- Projects a sharp light pattern from an ophthalmoscope into the patient's eye, as a parallel beam.
- The pattern is a lit mask with openings up to 2.6 mm.
- The lens goes up a bore from below, to a flat shoulder 22.5 mm above the mask. The bore is 5.2 mm across at the shoulder and slightly wider below.
- Above the shoulder the beam leaves through a slot of 3.4 x 1.8 mm.
- It is fixed once and never moves; no load.
- Enclosed, dry and a little warm from a 2.5 W lamp further down.
- 50,000 a year, for a middle-priced instrument.

For a parallel beam the mask must lie in the lens's focus. I make a plano-convex lens and set its flat face on the shoulder, where it seats squarely. It is 1.5 mm thick, so its curved face is 22.5 - 1.5 = 21 mm from the mask, and that is the focal length I need. Acrylic has an index of 1.491, so the radius is 0.491 x 21 = 10.3 mm.

Moulding acrylic between polished inserts suits this number of small lenses and needs no grinding. The diameter is 5 mm, which leaves 0.1 mm all round for cement and covers the 3.4 mm slot. The 1.2 mm edge gives the cement a band to hold. One side is cut back by 0.3 mm to a flat, where the gate's stub can stay without touching the bore.

CAD program (CadQuery, mm):

```python
"""Objective, drawn upside down: the flat face at z = 0 goes up against the shoulder, the curved face looks down at the mask."""

from math import sqrt
import cadquery as cq

WALL = 1.5
THIN = 1.2
DIAL_Z = 31.9
OBJECTIVE_D, OBJECTIVE_Z, GATE_FLAT, INDEX = 5, 55.6, 0.3, 1.491
OBJECTIVE_R = (INDEX - 1) * (OBJECTIVE_Z - WALL - DIAL_Z - THIN)  # the mask lies in its focus


def lens(diameter, edge, curvature):
    """Flat on z = 0; above its edge a spherical face, hollow if the curvature is negative."""
    r = diameter / 2
    sag = lambda x: curvature * x * x / (1 + sqrt(1 - (curvature * x) ** 2))
    face = [(x, edge + sag(r) - sag(x)) for x in (r, r / 2, 0)]
    profile = cq.Workplane("XZ").polyline([face[2], (0, 0), (r, 0), face[0]])
    if curvature:
        profile = profile.threePointArc(face[1], face[2])
    return profile.close().revolve(360, (0, 0, 0), (0, 1, 0))


gate = (
    cq.Workplane("YZ", origin=(OBJECTIVE_D / 2 - GATE_FLAT, 0, 0))
    .rect(2 * OBJECTIVE_D, 2 * OBJECTIVE_D)
    .extrude(OBJECTIVE_D)
)
objective = lens(OBJECTIVE_D, THIN, 1 / OBJECTIVE_R).cut(gate)

result = objective
```
